Keep hose water and wet clippings out of a robotic mower's battery bay, which opens downwards and is shut by a screwed cover that the owner may remove every few years. The cover has a groove 1.35 mm deep that runs round the bay, from 70.2 x 106.2 mm inside (corner radius 5.6 mm) to 81.8 x 117.8 mm outside (corner radius 11.4 mm), centred on the bay; the chassis' flat underside closes it. Six screws lie outside the groove, at (±30, ±65) and (±46, 0) mm from the centre, and pull the cover hard onto the chassis. Yearly need: 30,000.

The cover closes face to face, so the groove's 1.35 mm depth sets the squeeze, however hard the owner turns the screws. A 2 mm sheet of closed-cell EPDM sponge is compressed by about a third; an open-cell foam would let water through at this squeeze. That takes up the unevenness of two moulded faces between screws that are up to 67 mm apart, and asks little force of the cover.

The ring is 80.6 × 116.6 mm outside and 71.4 × 107.4 mm inside, so its band is 4.6 mm wide. It lies 0.6 mm clear of both groove walls, which makes it easy to lay in and leaves room to spread when squeezed. All six screws stay outside it, so their holes need no seal of their own.

One closed outline with one opening is a single stroke of a steel-rule die. Cutting the ring whole leaves no joint to leak.

CAD program (CadQuery, mm):

```python
"""Battery gasket."""

import cadquery as cq

GASKET = 2
BAY = (69, 105)


def oblong(size, radius, grow=0.0):
    """A gasket-thick block with round corners, grown by an offset."""
    return (
        cq.Workplane("XY")
        .rect(size[0] + 2 * grow, size[1] + 2 * grow)
        .extrude(GASKET)
        .edges("|Z")
        .fillet(radius + grow)
    )


result = oblong(BAY, 5, grow=5.8).cut(oblong(BAY, 5, grow=1.2))
```
